Each tier of a charging cart has a door through which staff see 16 tablets and their charging lamps. Four per cart, 4,000 a year.

Datum: the middle of the door's outer face; x to the right, z up. The opening is 450 mm wide, and doors repeat every 262 mm. A step 20.5 mm behind the face stops the door, with 3 mm rubber buffers between, lightly squeezed.

Hinge pins stand at x = 225, 6 mm in front. Their M4 studs are at x = 213, z = ±45.5 and ±82.5, with nuts inside. The lock's barrel, 19 mm with 16 mm flats, is at x = -191, z = 0; its M4 screw is 20 above.

A 388 x 220 x 3 mm clear pane, centred at z = 3, lies inside. Its left edge is notched 20 mm deep from z = -17 to 27, to clear the lock. Its fixings are M4, at x = 0 and ±151, z = -98 and 104, and at x = ±174, z = -21.

Lamps sit 50 mm behind the door's face at 25 mm pitch from x = -178, at z = 114 and 119. A frosted film on the face, 436 x 20 mm and centred at z = 116, glows where their beams meet it, so that they show from above too.

A flat sheet with a large window would twist, so the door is a pan with returned edges. It is 1.2 mm DC01, laser cut, folded and powder coated.

At 447 x 260 mm it leaves 1.5 mm at each side and 2 mm between doors. The pan is 18 mm deep. With the buffers that reaches the step with 0.5 mm of squeeze, and a gooseneck punch still fits under the lips. The lips are 11 mm wide at the sides and 10 mm above and below. The right one is cut away at the hinges, so a tool reaches the nuts.

The window is 323 x 182 mm, so the pane overlaps it all round. Eight 4 mm holes take pressed-in studs for the pane, which leaves no screw heads outside.

Sixteen upright slots, 10 x 7 mm and centred at z = 116, each show both lamps of a port. The lock's hole has flats, so the barrel can't turn.

The part in FreeCAD (millimetres):

```python
"""Door."""

import FreeCAD as App
import Part
from FreeCAD import Vector

T, BEND_R = 1.2, 1.2
NOTCH = 4  # how deep the room for the hinge nuts is cut from the back, past the bend
M4_CLEAR = 4.5
STUD_D = 4
POST_X, HINGE_X = 75, 525  # the sides of the door opening
SLOTS, PITCH = 16, 25
PORT_X = 110
LAMP_DX = 12
DOOR_W = 447
DOOR_H = 260
DOOR_T, DOOR_LIP = 18, (11, 10)  # deep enough for the gooseneck punch under the lips
DOOR_X = (POST_X + HINGE_X) / 2
WINDOW, WINDOW_R, WINDOW_Z = (323, 182), 8, 3
PANE_STUDS = [(x, WINDOW_Z + z) for x in (-151, 0, 151) for z in (-101, 101)] + [(x, -21) for x in (-174, 174)]
SIGHT_HOLE, SIGHT_Z = (10, 7), 116
HINGE_Z, HINGE_STUD_X, HINGE_STUD_Z = (-64, 64), 12, (-18.5, 18.5)
HINGE_L = 50
LOCK_X = -191
LOCK_HOLE = 19
LOCK_FLATS = 16
LOCK_SCREW_Z = 20

X, Y, Z = Vector(1, 0, 0), Vector(0, 1, 0), Vector(0, 0, 1)


def block(dx, dy, dz, center):
    """A box around its center."""
    return Part.makeBox(dx, dy, dz, center - Vector(dx, dy, dz) / 2)


def rounded(box, axis, radius):
    """The box with its edges along the axis rounded."""
    edges = [e for e in box.Edges if abs(e.tangentAt(e.FirstParameter).dot(axis)) > 0.5]
    return box.makeFillet(radius, edges)


def folded(half, lip, along):
    """A sheet folded up at both sides, with lips turned inward; its bends run along z."""
    middle = Vector(0, DOOR_T / 2, 0)
    outside = rounded(block(2 * half, DOOR_T, 2 * along, middle), Z, BEND_R + T)
    inside = rounded(block(2 * (half - T), DOOR_T - 2 * T, 2 * along, middle), Z, BEND_R)
    opening = block(2 * (half - lip), 4 * T, 2 * along, Vector(0, DOOR_T, 0))
    return outside.cut(inside).cut(opening)


def round_hole(x, z, diameter):
    """A cutter for a round hole through the front sheet."""
    return Part.makeCylinder(diameter / 2, T, Vector(x, 0, z), Y)


HINGE_STUDS = [z + dz for z in HINGE_Z for dz in HINGE_STUD_Z]

corner = BEND_R + T
x, z = DOOR_W / 2, DOOR_H / 2
sides = folded(x, DOOR_LIP[0], z - corner)
ends = folded(z, DOOR_LIP[1], x - corner).rotated(Vector(0, 0, 0), Y, 90)
door = sides.fuse(ends).removeSplitter()

# mitres between the lips
x0, z0, x1, z1 = x - corner, z - corner, x - DOOR_LIP[0], z - DOOR_LIP[1]
outline = [(x0, z0), (x0 - 0.5, z0), (x1 - 0.5, z1), (x1, z1 - 0.4), (x0, z0 - 0.4), (x0, z0)]
mitre = Part.Face(Part.makePolygon([Vector(px, DOOR_T, pz) for px, pz in outline])).extrude(Y * -corner)
mitres = [mitre, mitre.mirror(Vector(0, 0, 0), Z)]
mitres += [m.mirror(Vector(0, 0, 0), X) for m in mitres]
door = door.cut(mitres)

# reliefs that let the last punch pass the lips
relief_x = (DOOR_W - corner - DOOR_LIP[0] - 0.5) / 2
reliefs = [
    block(DOOR_LIP[0] - corner + 0.5, 2 * corner, 2 * corner, Vector(px, 0, pz))
    for px in (-relief_x, relief_x)
    for pz in (-z, z)
]
door = door.cut(reliefs)

# room for the hinge nuts
hinge_room = [block(2 * DOOR_LIP[0] + 2, 2 * NOTCH, HINGE_L + 18, Vector(x, DOOR_T, dz)) for dz in HINGE_Z]
door = door.cut(hinge_room)

lock_hole = round_hole(LOCK_X, 0, LOCK_HOLE + 0.5).common(
    block(LOCK_FLATS + 0.5, T, 2 * LOCK_HOLE, Vector(LOCK_X, T / 2, 0))
)
window = rounded(block(WINDOW[0], T, WINDOW[1], Vector(0, T / 2, WINDOW_Z)), Y, WINDOW_R)

r = SIGHT_HOLE[1] / 2
s = SIGHT_HOLE[0] / 2 - r
slot_outline = [
    Part.LineSegment(Vector(r, 0, -s), Vector(r, 0, s)),
    Part.Arc(Vector(r, 0, s), Vector(0, 0, s + r), Vector(-r, 0, s)),
    Part.LineSegment(Vector(-r, 0, s), Vector(-r, 0, -s)),
    Part.Arc(Vector(-r, 0, -s), Vector(0, 0, -s - r), Vector(r, 0, -s)),
]
slot = Part.Face(Part.Wire([g.toShape() for g in slot_outline])).extrude(Y * T)

holes = [slot.translated(Vector(PORT_X + LAMP_DX + PITCH * i - DOOR_X, 0, SIGHT_Z)) for i in range(SLOTS)]
holes += [round_hole(px, pz, STUD_D) for px, pz in PANE_STUDS]
holes += [round_hole(HINGE_X - DOOR_X - HINGE_STUD_X, dz, M4_CLEAR) for dz in HINGE_STUDS]
holes.append(round_hole(LOCK_X, LOCK_SCREW_Z, M4_CLEAR))
door = door.cut([lock_hole, window] + holes)

result = door.removeSplitter()
Part.show(result)
```
